Inside the oil reservoir of a hydraulic rebar bender, a fixed tube must keep oil away from the spinning motor shaft, hold the shaft's seal, and guide a ring piston that slides on a 28 mm diameter. Measured from the face of the aluminium hub that carries it, the hub's 26 mm bore is free for 11.5 mm backward, up to a spinning circlip; forward, the piston needs its guide almost to a flat screen at 37 mm, and the 14 × 24 × 7 mm seal must sit near that end, on a 14 mm track that begins at 36.7 mm. The shaft is up to 15 mm thick and turns at 15,000 rpm, the oil reaches 70 °C but stays within 1 bar of air pressure, and oil that leaks past the piston must not reach the bearing behind the hub; plan for 3,000 a year.

Pressure is low, so fits and positions decide the shape. The tube stands 36.8 mm out of the hub, 0.2 mm short of the screen, and gives the piston nearly all of that length. A slim 2 mm taper at the tip leads the piston's O-ring on.

The seal's seat is 24 mm wide and 7.8 mm deep from the front, which leaves a 2 mm wall. Behind it the bore is 20 mm, at least 2.5 mm clear of the shaft all round.

A spigot 10.5 mm long ends 1 mm before the circlip. It is 0.06 mm larger than the hub's bore and is pressed in; the shoulder at 28 mm sets its depth. A groove in it takes a 1.5 mm O-ring, which stops leaked oil on its way to the bearing.

6061 expands much like the hub. From 20 to 70 °C a steel spigot would lose about 26 × 50 × 0.00001 = 0.013 mm of that 0.06 mm. Turning from drawn tube leaves the long bore as it comes.

The model, in FreeCAD:

```python
"""Shaft tube. Pressed into the hub of the pump case, round the shaft; it carries the shaft seal, and the compensator slides on it."""

import FreeCAD as App
import Part
from FreeCAD import Vector

LUG_END_Y = 141.5
HUB_Y = 179
SHAFT_SEAL = (14, 24, 7)
HUB_BORE_D = 26
SCREEN_T = 0.5
TUBE_D, TUBE_BORE, TUBE_Y, TUBE_SPIGOT_L = 28, 20, LUG_END_Y + SCREEN_T + 0.2, 10.5
TUBE_GROOVE = (23.7, 7, 2)
SPIGOT_R = HUB_BORE_D / 2 + 0.03
TUBE_PROFILE = [(TUBE_D / 2 - 0.6, TUBE_Y - HUB_Y), (TUBE_D / 2, TUBE_Y - HUB_Y + 2), (TUBE_D / 2, 0), (SPIGOT_R, 0), (SPIGOT_R, TUBE_SPIGOT_L - 1), (SPIGOT_R - 0.3, TUBE_SPIGOT_L)]
SEAL_SEAT_Y = TUBE_Y + SHAFT_SEAL[2] + 0.8
SEAL_SEAT = [(r, y - HUB_Y) for r, y in ((SHAFT_SEAL[1] / 2 + 0.3, TUBE_Y), (SHAFT_SEAL[1] / 2, TUBE_Y + 0.8), (SHAFT_SEAL[1] / 2, SEAL_SEAT_Y))]  # DIN 3760, 14 x 24 x 7


def turn_z(profile):
    """Revolves a half section (r, z) about z."""
    points = [Vector(r, 0, z) for r, z in profile]
    face = Part.Face(Part.makePolygon(points + points[:1]))
    return face.revolve(Vector(0, 0, 0), Vector(0, 0, 1), 360)


def to_axis(profile, bore_d=0):
    """The half section between a turned profile and the axis, or a plain bore."""
    return [(bore_d / 2, profile[0][1]), *profile, (bore_d / 2, profile[-1][1])]


def groove(d, start, width):
    """The half section of a groove in a shaft."""
    return [(d / 2, start), (d / 2 + 6, start), (d / 2 + 6, start + width), (d / 2, start + width)]


tube = turn_z(to_axis(TUBE_PROFILE, TUBE_BORE))
tube = tube.cut(turn_z(groove(*TUBE_GROOVE)))
tube = tube.cut(turn_z(to_axis(SEAL_SEAT)))

result = tube
Part.show(result)
```
